Two beams squeeze a transformer core's upper yoke; eyes welded on top at y ±600 lift the 5 t core. Datum: middle of the yoke face, x outward, y along, z up.

Packers 100 mm high bear on that face from y 60 to 660 on both sides. M16 yoke bolts of 40 kN pass at y ±240; the one at +240 wears a 20 mm insulating sleeve. M20 stays of 5 kN pass at y ±920, z ±80. M16 tie-plate bolts sit at y 0 and ±720, z ±75. M16 jack bolts press down on the coils at x 34.5, 161 mm either side of each tie-plate position; the coil blocks reach up to z −160. On top, at x 45, M10 cleat bolts stand at y ±360 and at 920 or −920, and an M8 earth screw at y 200 or −200. A sensor box takes M6 screws at y 400, z ±72. 80 a year.

The beam needs a flat back for the packers, a lower ledge for the jack bolts and an upper one for cleats. A channel gives all three: 300 high, 80 wide, 12 thick, sawn to 1900. It covers the 100 mm packers and stops 10 mm above the coil blocks.

The stays set the stress. Two of them pull 10 kN at y 920, 260 mm beyond the packer's end, so the moment is 2.6 kN m. The flange tips have a section modulus of about 40,000 mm³, which gives 65 MPa. Lifting bends the beam the strong way, over its 300 mm height, and adds little.

The jack bolts are threaded into the lower flange. The yoke-bolt hole at +240 is 21 mm for the sleeve and the one at −240 is 17.5 for a bare bolt. The M8 thread is at both y 200 and −200, and the outer cleat hole at both 920 and −920, so one drilling pattern serves both sides of the yoke.

The part in FreeCAD (millimetres):

```python
"""Upper clamp."""

from math import cos, radians, sin

import FreeCAD as App
import Part
from FreeCAD import Vector

PACKETS = [(280, 108), (250, 165), (210, 213), (160, 252), (100, 282)]  # width of strip, stack over that step
LEG_PITCH = 720
LEGS = (-LEG_PITCH, 0, LEG_PITCH)
CLAMP_L, CLAMP_H, CLAMP_W, CLAMP_T = 1900, 300, 80, 12
PACKER_T = 16
TIE_BOLT = 75
STAY_Y = 920
STAY_Z = 80
YOKE_BOLT_Y = 240
YOKE_HOLE = 21
CLAMP_X = PACKETS[-1][1] / 2 + PACKER_T
FLANGE_X = CLAMP_X + 45  # bolt line of the clamps' flanges
STRAP_Y = -200
BLOCK_ANGLES = [a + s * 40 for a in (0, 180) for s in (-1, 1)]  # where the jack bolts stand round a coil's middle; the first two are this beam's
JACK_R = 250
CLEAT_Y = (-360, 360, 920)
BOX_Y = 400
BOX_EAR = 72
CLEAR = {5: 5.5, 6: 6.6, 8: 9, 10: 11, 12: 13.5, 16: 17.5, 20: 22}  # clearance holes
X = Vector(1, 0, 0)
Z = Vector(0, 0, 1)
BOTH = (-1, 1)


def polar(radius, angle, centre=(0, 0)):
    return centre[0] + radius * cos(radians(angle)), centre[1] + radius * sin(radians(angle))


def corners(width, height, centre=(0, 0)):
    return [(centre[0] + i * width / 2, centre[1] + j * height / 2) for i in BOTH for j in BOTH]


def rod(d, way, length, *starts):
    """A cylinder from each start along way."""
    return [Part.makeCylinder(d / 2, length, Vector(*start), way) for start in starts]


def drill(shape, d, way, depth, *starts):
    return shape.cut(rod(d, way, depth, *starts))


def channel(length, height, width, t):
    """A rolled channel along y: its back on the plane x = 0, its flanges along x."""
    half = [(0, height / 2), (width, height / 2), (width, height / 2 - t), (t, height / 2 - t)]
    points = [Vector(x, -length / 2, z) for x, z in half + [(x, -z) for x, z in half[::-1]]]
    return Part.Face(Part.makePolygon(points + points[:1])).extrude(Vector(0, length, 0))


def yoke_clamp(coils):
    """A channel with its back to the yoke; coils is 1 where they stand above it."""
    clamp = channel(CLAMP_L, CLAMP_H, CLAMP_W, CLAMP_T)
    clamp = drill(clamp, CLEAR[20], X, CLAMP_T, *((0, y, z) for y, z in corners(2 * STAY_Y, 2 * STAY_Z)))
    clamp = drill(clamp, CLEAR[16], X, CLAMP_T, *((0, leg, end * TIE_BOLT) for leg in LEGS for end in BOTH))
    for end, d in zip(BOTH, (CLEAR[16], YOKE_HOLE)):  # under one yoke bolt's nut, and round the other's sleeve
        clamp = drill(clamp, d, X, CLAMP_T, (0, end * YOKE_BOLT_Y, 0))
    return drill(clamp, 16, Z * -coils, CLAMP_T, *((*polar(JACK_R, angle, (-CLAMP_X, leg)), coils * CLAMP_H / 2) for leg in LEGS for angle in BLOCK_ANGLES[:2]))


part = yoke_clamp(-1)
part = drill(part, CLEAR[10], -Z, CLAMP_T, *((FLANGE_X - CLAMP_X, end * y, CLAMP_H / 2) for end in BOTH for y in CLEAT_Y[1:]))
part = drill(part, 8, -Z, CLAMP_T, *((FLANGE_X - CLAMP_X, end * STRAP_Y, CLAMP_H / 2) for end in BOTH))
part = drill(part, 6, X, CLAMP_T, *((0, BOX_Y, end * BOX_EAR) for end in BOTH))

result = part
Part.show(result)
```
